- Job: holds one end of a shuttle cart's rail above a cross tie that lies on the floor.
- Datum: x outboard from the outer face of the rail's web, y from the tie's face away from the lane's middle, z up from the running ledge (right-handed).
- Rail: 5 mm thick. Its ledge runs inboard with its underside at z = −5 and ends in a 30 mm lip whose inner face is at x = −76. The bend between ledge and web has a 12.5 mm outside radius. The web bends outward above z = 122.
- Two M8 bolts through the web at y = 35, z = 55 and 100, with 3 mm of shims on the web.
- Tie: 50 mm square tube, z = −160 to −110, ending at x = 144. A foot plate's top is at z = −150.
- Load: 8.5 kN down. A separate stay on the same bolts takes the force along the lane.
- Dry indoors; 600 a year.

The arm has to prop the ledge from below and hold the web sideways, and both faces can come from one sheet. I laser cut 5 mm S235, which welds easily to the tie, and fold it once.

The main plate stands on edge across the lane, flat against the tie. Its upper edge meets the flat of the ledge over 51 mm, so 8.5 kN gives 8,500 / (51 × 5) = 33 MPa. It stops 12 mm short of the lip.

The folded flange is 50 mm long and takes the two bolts in 9 mm holes, 15 mm from its edge. It begins 35 mm above the ledge. Below that, the plate is set back 15 mm from the flange's face, which keeps its cut edge clear of the fold. The outer edge slopes from the top down to the ledge's height, then runs straight down to the level of the foot plate's top. The plate ends 10 mm before the tie does, which leaves room for a weld across its end.

The part in build123d (millimetres):

```python
"""Right arm. x = 0 is the flange's face, which the shims hold 3 mm outboard of the web's outer face, the brief's datum."""

from build123d import *

LEDGE = 160  # the running surface, above the floor; forks 45 thick pass between the ties and the cart with 35 to spare
GAUGE = 982
RAIL_T = 5
RAIL_TOP = 76
SHIM_T, SHIMS = 1, 3  # at each arm; from none to six set the gauge
TIE_L = 1280
ARM_T, ARM_TOP, ARM_FLANGE, ARM_FOOT, ARM_SCREWS = 5, 118, 50, 432, (55, 100)
ARM_X, ARM_FLANGE_LOW = GAUGE / 2 + RAIL_T + SHIMS * SHIM_T, ARM_SCREWS[0] - 20
SOLE_SIZE = (110, 250, 10)
SOLE_TOP = SOLE_SIZE[2] - LEDGE
BOLT_BACK = 35
CLEAR = {3: 3.4, 4: 4.5, 6: 6.6, 8: 9, 10: 11, 12: 13.5}


def folded(line, t, radius=None):
    """Section of a sheet t thick that lies to the right of line; the inside radius of its bends is t unless given."""
    radius = radius or t
    points = [Vector(p) for p in line]
    ways = [(b - a).normalized() for a, b in zip(points, points[1:])]
    rights = [Vector(w.Y, -w.X) * t for w in ways]
    mitres = [(a + b) / (1 + a.dot(b) / t ** 2) for a, b in zip(rights, rights[1:])]
    back = [p + shift for p, shift in zip(points, [rights[0], *mitres, rights[-1]])]
    with BuildSketch() as section:
        Polygon(*[(p.X, p.Y) for p in back + points[::-1]], align=None)
        for i in range(1, len(points) - 1):
            inside, outside = (points[i], back[i]) if ways[i - 1].cross(ways[i]).Z > 0 else (back[i], points[i])
            fillet(section.vertices().sort_by_distance(inside)[0], radius)
            fillet(section.vertices().sort_by_distance(outside)[0], radius + t)
    return section.sketch


hand = 1

reach, foot, low, neck = TIE_L / 2 - ARM_X - 10, ARM_FOOT - ARM_X, SOLE_TOP, 3 * ARM_T
with BuildPart() as arm:
    with BuildSketch(Plane.XZ):
        Polygon((foot, low), (reach, low), (reach, 0), (RAIL_TOP / 2, ARM_TOP), (neck, ARM_TOP), (neck, -RAIL_T), (foot, -RAIL_T), align=None)
    extrude(amount=-ARM_T)
    with BuildSketch(Plane.XY.offset(ARM_FLANGE_LOW)):
        add(folded([(neck, 0), (0, 0), (0, ARM_FLANGE)], ARM_T))
    extrude(amount=ARM_TOP - ARM_FLANGE_LOW)
    with BuildSketch(Plane.YZ):
        with Locations(*[(BOLT_BACK, z) for z in ARM_SCREWS]):
            Circle(CLEAR[8] / 2)
    extrude(amount=ARM_T, mode=Mode.SUBTRACT)
    if hand < 0:
        mirror(about=Plane.XZ, mode=Mode.REPLACE)

result = arm.part
```
